The lower back of a white stage robot's tower needs a removable cover, one a year, that lets a swinging paper script out. The tower is 124 mm wide and its back is flat, leaning forward by 4.7°. Measure from the deck up the slope, and sideways from the centre line. M3 threads lie 45 mm to each side at 61.2 and 173.6 mm, and at 278.9 mm on the far side only. The deck turns with the tower. A separate upper cover, set in behind this one's plane, starts at 269 mm; overlap it by 20 to 80 mm. On the near side, the arm and script pass through the back between 20 and 50 mm from the centre line. At the arm's lowest stop the script's edge crosses the back at 222 mm, and above that everything must stay open. The cover meets only hands and stage dust.

The back is flat, so a flat sheet covers it. White ABS, 3 mm thick, needs no paint and is routed from sheet, with no mould for a single piece. A 3 mm cutter gets into the holes and the inside corner. ABS must not be laser-cut: it melts at the edge, can catch fire and gives off hydrogen cyanide.

The cover is 124 mm wide, so it hides the side plates' edges. It starts 0.5 mm above the deck and ends at 326 mm, which overlaps the upper cover by 57 mm and carries the lap past the screw at 278.9 mm.

For the script, the near upper corner is cut away from 214.7 mm to the top. That leaves over 7 mm along the slope below the script at its lowest stop. The cut starts 12 mm from the centre line, 8 mm clear of the arm. As it is open at the top, the cover comes off without taking the arm down.

Five 3.4 mm holes match the threads. All corners, also the one inside the cut-out where a crack would start, have a 2 mm radius.

The part in CadQuery (millimetres):

```python
"""Rear cover."""

import math
import cadquery as cq

BOTH = (-1, 1)
M3_CLEAR = 3.4
DECK_TOP = 104
SIDE_H = 572
SIDE_FOOT = 138
SIDE_TOP = 44
TOWER_W = 124
TAPER = (SIDE_FOOT - SIDE_TOP) / 2 / SIDE_H
LEAN = math.atan(TAPER)
COVER_T, COVER_TOP, COVER_GAP, COVER_SCREW_Y = 3, 429, 0.5, 45
NOTCH_Y = -12
NOTCH_LOW = 318
NOTCH_HIGH = 478
LOW = 160
MID = 272
WAIST = 377
FRAME_H = 10


def up_cover(z):
    """How far up a leaning cover a height lies."""
    return (z - DECK_TOP) / math.cos(LEAN)


def cover_screws(levels, rear):
    """The rear covers have no screw where the script swings."""
    return [(s * COVER_SCREW_Y, up_cover(level + FRAME_H / 2)) for level in levels for s in BOTH if not (rear and level == WAIST and s > 0)]


width = TOWER_W
thickness = COVER_T
foot = DECK_TOP + COVER_GAP
top = COVER_TOP
levels = (LOW, MID, WAIST)
notch = (NOTCH_LOW, NOTCH_HIGH)

notch_block = cq.Workplane("XY", origin=(-NOTCH_Y, up_cover(notch[0]), 0)).box(
    width, up_cover(notch[1]) - up_cover(notch[0]), thickness, centered=False
)

sheet = (
    cq.Workplane("XY", origin=(0, up_cover(foot), 0))
    .box(width, up_cover(top) - up_cover(foot), thickness, centered=(True, False, False))
    .cut(notch_block)
    .edges("|Z")
    .fillet(2)
    .faces(">Z")
    .workplane(origin=(0, 0, 0))
    .pushPoints(cover_screws(levels, notch))
    .hole(M3_CLEAR)
)

result = sheet
```
